A guard covers the top and outer side of each track, except its round ends, on a radio-steered mover, keeping feet and clothing off the belt and mud off the user. Seen from behind on the right side, with x outward from the machine's middle and z up from the floor, the belt's lugs reach z 140 and its edge x 234.5. The hull's wing offers a seat at z 147 with six M5 clearance holes at x 125, 88 mm apart; below, a covered frame has two M5 threads at y ±68.5, z 44, with its face at x 212.3. A carrying handle between y ±43 must swing out below z 85. It lives in rain and stone spray, and 3,000 are needed each year.

The guard has to reach from the wing, over the belt and back in to the frame. One sheet with four bends does it: 1.5 mm 5052-H32, laser-cut, folded and painted. This aluminium folds well and resists rain.

The top's underside is at z 145.5, 5.5 mm above the lugs, and the upright side clears the belt's edge by 5 mm. Above z 127 the sheet leans in, and passes the belt's outer corner, at z 132.5, by 3.3 mm. The sheet then slopes inward to two tabs on the frame. Between them it is cut away below z 85 over 108 mm, which frees the handle.

Six clinch nuts in the top take screws from above, so nobody needs to hold a nut over the belt. The nuts hang down to z 143.5 and the ends of their M5 x 16 screws to z 143, which leaves 3 mm above the lugs; a 20 mm screw would strike them. The nuts at both ends lie 6 mm from the sheet's edge, 1.1 mm less than the 7.1 mm usual for M5 clinch nuts, and the edge would bulge. A sheet 1.1 mm longer at each end would run into the hull's end caps, which begin 1 mm beyond it. So the drawing calls for a stop on the press, which backs that edge while these two nuts go in. The tabs' holes are 6.6 mm for M5, because they lie four bends from the top holes and gather the scatter of every fold. The ends step in panel by panel, and each cut stays straight beside a bend.

CAD program (CadQuery, mm):

```python
"""Fender."""

import math
import cadquery as cq

ENDS = (1, -1)  # front, rear
CLEAR = {3: 3.4, 4: 4.5, 5: 5.5, 6: 6.6, 8: 9}  # clearance holes, ISO 273 medium
HULL_Y = 226
WING_X = 140
WING_SCREW_X, WING_SCREW_PITCH, WING_SCREWS = 125, 88, 6
FENDER_T, FENDER_R = 1.5, 1.5
FENDER_IN, FENDER_Z, FENDER_X, TAB_X = 118, 147, 241, 213.8
FENDER = ((FENDER_IN, FENDER_Z, HULL_Y), (235.5, FENDER_Z, 186), (FENDER_X, 127, 165), (FENDER_X, 94, 130), (TAB_X, 52.5, 84), (TAB_X, 37.5, 84))
TAB_IN, TAB_R, TAB_SCREW = 54, 5, (68.5, 44)  # the screw's y, z
ARCH_Z, ARCH_R = 85, 10  # the cut-out round the handle
CLINCH = {4: (5.4, 7.9), 5: (6.4, 8.7)}  # hole, body


def rounded(corners):
    """A flat face through corners (u, v) or (u, v, radius)."""
    points = [c[:2] for c in corners]
    shape = cq.Sketch().polygon([*points, points[0]])
    for u, v, radius in (c for c in corners if len(c) > 2 and c[2]):
        shape = shape.vertices(cq.selectors.NearestToPointSelector((u, v, 0))).fillet(radius).reset()
    return shape


def row(count, pitch, middle=0):
    return [middle + (k - (count - 1) / 2) * pitch for k in range(count)]


WING_SCREW_YS = row(WING_SCREWS, WING_SCREW_PITCH)


def folded(corners, thickness, radius):
    """The section of a sheet whose left face runs through corners, with its bends."""
    points = [cq.Vector(*c) for c in corners]
    way = [(b - a).normalized() for a, b in zip(points, points[1:])]
    right = [cq.Vector(w.y, -w.x) for w in way]
    near, far = [corners[0]], [(points[0] + right[0] * thickness).toTuple()[:2]]
    for point, a, b in zip(points[1:], right, right[1:]):
        turn = a.cross(b).z
        outer = point + (a + b) * (thickness / (1 + a.dot(b)))
        near.append((point.x, point.y, radius + thickness * (turn < 0)))
        far.append((outer.x, outer.y, radius + thickness * (turn > 0)))
    return rounded([*far, (points[-1] + right[-1] * thickness).toTuple()[:2], corners[-1], *reversed(near)])


def make_fender():
    """On the tug's right side, in its coordinates; its ends are cut square to each panel."""
    section = folded([c[:2] for c in FENDER], FENDER_T, FENDER_R)
    ways = [cq.Vector(b[0] - a[0], 0, b[1] - a[1]) for a, b in zip(FENDER, FENDER[1:])]
    lands = [0, *[(FENDER_R + FENDER_T + 1.2) * math.tan(a.getAngle(b) / 2) for a, b in zip(ways, ways[1:])], 0]  # straight beside each bend
    panels = [
        cq.Workplane(cq.Plane((x, 0, z), way, way.cross(cq.Vector(0, 1, 0)))).workplane(offset=1)
        for (x, z, _), way in zip(FENDER, ways)
    ]
    arch = (FENDER[3][1] - ARCH_Z) / -ways[3].normalized().z
    depth = FENDER_T + 2.2

    fender = cq.Workplane("XZ").placeSketch(section).extrude(HULL_Y, both=True)
    for k, (panel, way) in enumerate(zip(panels, ways)):
        near, far, begin = FENDER[k][2], FENDER[k + 1][2], lands[k] or WING_X - FENDER_IN
        length = way.Length
        for end in ENDS:
            edge = [(-1, near), (begin, near), (length - lands[k + 1], far), (length + 1, far), (length + 1, HULL_Y + 1), (-1, HULL_Y + 1)]
            fender = fender.cut(panel.placeSketch(rounded([(u, end * v) for u, v in edge])).extrude(-depth))
    for panel, begin, radius in ((panels[3], arch, ARCH_R), (panels[4], -2, 0)):
        opening = rounded([(begin, TAB_IN, radius), (begin, -TAB_IN, radius), (60, -TAB_IN), (60, TAB_IN)])
        fender = fender.cut(panel.placeSketch(opening).extrude(-depth))
    fender = fender.edges("|X").edges("<Z").fillet(TAB_R)

    wing_holes = (
        cq.Workplane("XY", origin=(WING_SCREW_X, 0, FENDER_Z))
        .pushPoints([(0, y) for y in WING_SCREW_YS])
        .circle(CLINCH[5][0] / 2)
        .extrude(-FENDER_T)
    )  # for clinch nuts; a stop backs the sheet's end while the outermost are pressed in
    tab_holes = (
        cq.Workplane("YZ", origin=(TAB_X, 0, 0))
        .pushPoints([(end * TAB_SCREW[0], TAB_SCREW[1]) for end in ENDS])
        .circle(CLEAR[6] / 2)
        .extrude(-FENDER_T)
    )  # wide for M5, because it lies four bends away
    return fender.cut(wing_holes).cut(tab_holes)


result = make_fender()
```
